The base of a solvent parts washer, 550 kg when filled, is a rectangular frame 1,800 mm long and 800 mm deep outside; this piece closes one short end, between a front and a rear rail of 304 tube, 40 x 40 x 2 mm, that meet it at 45°. It hands the weight to two foot bushes, 120 and 680 mm from the frame's front, each with a 19.9 mm spigot 40 mm long above a 30 mm flange and a load of 1,350 N, while that load arrives at the centres of the front and rear rails, 20 and 780 mm from the front. A drip tray lies on its top face, solvent and water may drip on it, and 40 are needed a year.

Each end of the base takes half of 550 kg, about 2,700 N, and carries it from the corners to feet that stand 100 mm further in.

I use the same 40 x 40 x 2 mm tube in 304 as the rails that it meets. The 45° cuts then match all round, and the top faces lie level for the tray. The piece is sawn to 800 mm on its outer side and 720 mm on its inner side, then drilled.

The 20 mm foot holes go through both the lower and the upper wall. The bush is held at two heights, so it can't lean when the machine is pushed sideways.

These holes take half the width of both walls, just where the bending is greatest. Without counting the bush, 1,350 N x 100 mm / 2,090 mm³ gives 65 N/mm², which 304 carries easily. After welding the seams are pickled with paste and the frame is passivated, because heat tint would rust where water drips, and passivating alone doesn't take it off.

CAD program (build123d, mm):

```python
"""Base end rail. The origin lies on the tube's axis, 400 from the frame's front; x runs along the frame's depth, and z points up."""

from build123d import *

BOTH = (-1, 1)
DEPTH = 800
RAIL = 40
TUBE_WALL = 2
FOOT_SPAN = 560
BUSH_HOLE = 20


def rod(d, z0, z1, places=((0, 0),), plane=Plane.XY, mode=Mode.ADD):
    """Round bosses from z0 to z1 over the plane."""
    with BuildSketch(plane.offset(z0), mode=Mode.PRIVATE) as section:
        with Locations(*places):
            Circle(d / 2)
    extrude(section.sketch, z1 - z0, mode=mode)


def bore(d, z0, z1, places=((0, 0),), plane=Plane.XY):
    rod(d, z0, z1, places, plane, Mode.SUBTRACT)


def block(length, width, z0, z1, places=((0, 0),), radius=0, plane=Plane.XY, mode=Mode.ADD):
    """Rectangular pads from z0 to z1 over the plane."""
    with BuildSketch(plane.offset(z0), mode=Mode.PRIVATE) as section:
        with Locations(*places):
            RectangleRounded(length, width, radius) if radius else Rectangle(length, width)
    extrude(section.sketch, z1 - z0, mode=mode)


def pocket(length, width, z0, z1, places=((0, 0),), radius=0, plane=Plane.XY):
    block(length, width, z0, z1, places, radius, plane, Mode.SUBTRACT)


def prism(points, z0, z1, radius=0, plane=Plane.XY, mode=Mode.ADD):
    """An outline with rounded corners, from z0 to z1 over the plane."""
    with BuildSketch(plane.offset(z0), mode=Mode.PRIVATE) as section:
        Polygon(*points, align=None)
        if radius:
            fillet(section.vertices(), radius)
    extrude(section.sketch, z1 - z0, dir=plane.z_dir, mode=mode)


def box_tube(width, height, z0, z1, plane=Plane.XY):
    block(width, height, z0, z1, radius=1.5 * TUBE_WALL, plane=plane)
    pocket(width - 2 * TUBE_WALL, height - 2 * TUBE_WALL, z0, z1, radius=TUBE_WALL / 2, plane=plane)


def mitred_rail(length):
    """Square tube along x, mitred at both ends; its long side faces -y."""
    box_tube(RAIL, RAIL, -length / 2, length / 2, Plane.YZ)
    prism([(-length / 2, -RAIL / 2), (length / 2, -RAIL / 2), (length / 2 - RAIL, RAIL / 2), (RAIL - length / 2, RAIL / 2)], -RAIL, RAIL, mode=Mode.INTERSECT)


with BuildPart() as rail:
    mitred_rail(DEPTH)
    bore(BUSH_HOLE, -RAIL, RAIL, [(side * FOOT_SPAN / 2, 0) for side in BOTH])

result = rail.part
```
